Under each lift rotor of a drone, the motor hangs on two parallel carbon tubes. A tie ahead of the motor and one behind keep the tubes in step.

- The tubes are 10 mm across, with centres 56 mm apart.
- The ties stand 135 mm from the rotor's axis, in the downwash of a 406 mm propeller, so they should block little air.
- Midway between the tubes, some of the ties guide three motor leads, 4 mm thick and side by side, in an oval rubber grommet whose seat is 17 × 9 mm.
- The motor's peak torque is 1.3 N m about the upright axis; assume its two ties share it.
- The tubes may not be drilled.
- Outdoor use, constant vibration. 80 a year, all alike if possible.

The tubes can't be drilled, so the tie slides over them and is bonded. Each bore is 10.2 mm, 0.1 mm a side for adhesive, in a ring 16 mm across.

It is laser-cut from 4 mm 6061-T6 plate and stands on edge, so the downwash meets only its 4 mm thickness. Between the rings runs a bar 7 mm high.

If each tie took half of the motor's torque in bending, that is 0.65 N m. The weakest place is across a tube's bore, where 5.8 mm of metal remains: 15.5 mm³, or 42 MPa. Aluminium bears several times that, which leaves room for vibration.

In the middle the bar widens into an eye, 23 × 15 mm outside, with a 17 × 9 mm opening for the grommet. All ties have it, used or not, so there is only one piece to cut and stock. Fillets of 2 mm ease the corners where the bar meets rings and eye.

The model, in CadQuery:

```python
"""Rail tie."""

import cadquery as cq

RAIL_D = 10
RAIL_GAP = 56
TIE_THICK = 4
LEAD_EYE = (17, 9)  # holds a motor's leads at a rail tie

plan = (
    cq.Workplane("XY")
    .rect(RAIL_GAP, 7)
    .extrude(TIE_THICK / 2, both=True)
    .rarray(RAIL_GAP, 1, 2, 1)
    .circle(RAIL_D / 2 + 3)
    .extrude(TIE_THICK / 2, both=True)
    .pushPoints([(0, 0)])
    .slot2D(LEAD_EYE[0] + 6, LEAD_EYE[1] + 6)
    .extrude(TIE_THICK / 2, both=True)
)

part = (
    plan.edges("|Z")
    .filter(lambda e: abs(abs(e.Center().y) - 3.5) < 0.01)
    .fillet(2)
    .pushPoints([(0, 0)])
    .slot2D(*LEAD_EYE)
    .extrude(TIE_THICK / 2, combine="cut", both=True)
    .rarray(RAIL_GAP, 1, 2, 1)
    .circle(RAIL_D / 2 + 0.1)
    .extrude(TIE_THICK / 2, combine="cut", both=True)
)

result = part
```
